Needed: 120 bearings a year, two for each slab lifter, one in each end of a hub on which the suction plate is turned by hand.

- Hub: 50.8 high, with a 40 mm bore right through.
- Spindle: steel, 34.94 in diameter.
- Thrust faces: a washer above the hub and a ring below it, 56.6 apart. The plate should keep 0.5 to 1 mm of end play.
- A rubber dust ring with a 50 mm bore surrounds the lower bearing outside the hub.
- The hole for a cable clip's screw enters the hub's bore within 7 mm of its middle.
- Loads: 4.17 kN along the spindle, or the same across it, 100 mm below the hub's middle. At rest, a locking pin may add 8 kN across the spindle, 39 below the middle and nearly at right angles to the first.
- Slow movement, occasional grease, some stone dust.

Both loads come on the same part, so I choose a flanged bush that serves as journal and thrust bearing. Phosphor bronze tolerates slow, heavily loaded movement and poor greasing.

The sideways load is the hard one. With the bushes' middles 37.3 apart, the lower one takes about 13 kN. The bush is 18.5 long including the flange, so the pressure is some 21 MPa. At rest, with the locking pin loaded, it is about 20 kN and 33 MPa. The 16 mm in the hub still leaves 18.8 free between the two bushes for the screw hole and grease.

Two flanges of 2.5 leave 0.8 of end play. At 49 across they fit inside the dust ring and carry the hanging load at about 5 MPa.

The barrel is turned to 40.08 for a press fit. The bore closes by about as much, so it is made 35.08 and ends near 35, with 0.06 running clearance. Outside and bore are turned in one chucking, which keeps them concentric.

The model, in build123d:

```python
"""Hub bush."""

from build123d import *

BORE_EDGE = 0.4
HUB_PRESS = 0.08
JOURNAL_D, HUB_BORE, HUB_BUSH_L, THRUST_D, HUB_FLANGE_T = 35, 40, 16, 50, 2.5


def outline(corners, plane=Plane.XY):
    """A polygon; a third number rounds that corner."""
    points = [c[:2] for c in corners]
    if sum(a[0] * b[1] - b[0] * a[1] for a, b in zip(points, points[1:] + points[:1])) < 0:
        points.reverse()
    with BuildSketch(plane) as sketch:
        Polygon(*points, align=None)
        for x, y, radius in (c for c in corners if len(c) == 3):
            fillet(sketch.vertices().sort_by_distance((x, y, 0))[0], radius)
    return sketch.sketch


def chamfered(corners):
    """A turned profile of (radius, z); a third number chamfers that corner."""
    points = []
    for k, corner in enumerate(corners):
        here = Vector(corner[:2])
        if len(corner) == 2:
            points.append(corner)
            continue
        for other in (corners[k - 1], corners[(k + 1) % len(corners)]):
            point = here + (Vector(other[:2]) - here).normalized() * corner[2]
            points.append((point.X, point.Y))
    return points


def half_section(corners):
    return outline(chamfered(corners), Plane.XZ)


def holes(d, places):
    with Locations(*places):
        Hole(d / 2)


def rims(builder, d):
    return builder.edges().filter_by(GeomType.CIRCLE).filter_by(lambda edge: abs(edge.radius - d / 2) < 1e-4)


def stepped_profile(big_d, big_l, small_d, small_l, edge=0.4):
    """A shoulder at z = 0, with the smaller diameter above it."""
    return [(0, -big_l), (big_d / 2, -big_l, edge), (big_d / 2, 0), (small_d / 2, 0), (small_d / 2, small_l, edge), (0, small_l)]


def bored(profile, bore):
    with BuildPart() as piece:
        revolve(half_section(profile), Axis.Z)
        holes(bore, [(0, 0)])
        chamfer(rims(piece, bore), BORE_EDGE)
    return piece.part


HUB_BUSH = stepped_profile(THRUST_D - 1, HUB_FLANGE_T, HUB_BORE + HUB_PRESS, HUB_BUSH_L), JOURNAL_D + HUB_PRESS

result = bored(*HUB_BUSH)
```
